- Holds a parking-brake caliper on a robot's frame beside a wheel.
- Datum: wheel axis and the wheel's middle plane. Distances are along the caliper's middle line, which is level and 8 mm above the axis, and inboard from that plane.
- It is carried by an upright steel tube, 20 mm square with a 1.5 mm wall. The tube's free side is 43 mm from the axis, its wheel-side face 75 mm inboard. Its lower end is 30 mm below the middle line.
- The caliper has 6 mm thick ears for two M6 screws, 60 mm from the axis and 20 mm either side of the middle line. They seat 83 mm inboard, with the screws entering from the inboard side.
- Keep clear: caliper body from 84 mm out; brake disc up to 63 mm inboard.
- Brake torque 120 N m either way, acting about 93 mm from the axis.
- Mud, water; 800 a year.

The brake pulls with 120 / 0.093 = 1.29 kN, 50 mm out from the tube, so the root sees 65 N m. The tab itself is hardly loaded. The thin tube wall behind it is the weak member.

I therefore make the root 60 mm long. The weld's peak is 65,000 × 6 / 60² = 108 N per mm of length, which is 72 MPa over a 1.5 mm wall.

The thickness is 8 mm. It fills the space from the tube's wheel-side face to the caliper's seat, and gives an M6 thread 1.3 diameters of grip, so no nut is needed next to the disc.

The plate ends 70 mm from the axis, 10 mm past the holes and 14 short of the caliper's body. Its two free corners are rounded to 6 mm.

A flat laser-cut blank in S355 does this. The holes are tapped, and the threads masked when the frame is coated.

The model, in build123d:

```python
"""Caliper tab. About the caliper's middle line, x from the axle; z = 0 is the caliper's seat, 83 mm inboard, and z points toward the wheel"""

from build123d import *

TUBE = 20
SIDES = (-1, 1)
HANGER_OUT = 33
CALIPER_EAR = (60, 20)
CALIPER_TAB = 8
CALIPER_HOLES = [(CALIPER_EAR[0], s * CALIPER_EAR[1]) for s in SIDES]

root, (reach, half) = HANGER_OUT + TUBE / 2, CALIPER_EAR
with BuildPart() as tab:
    with BuildSketch() as outline:
        with Locations((root, 0)):
            Rectangle(reach + 10 - root, 2 * half + 20, align=(Align.MIN, Align.CENTER))
        fillet(outline.vertices().group_by(Axis.X)[-1], 6)
        with Locations(*CALIPER_HOLES):  # M6
            Circle(3, mode=Mode.SUBTRACT)
    extrude(amount=CALIPER_TAB)

result = tab.part
```
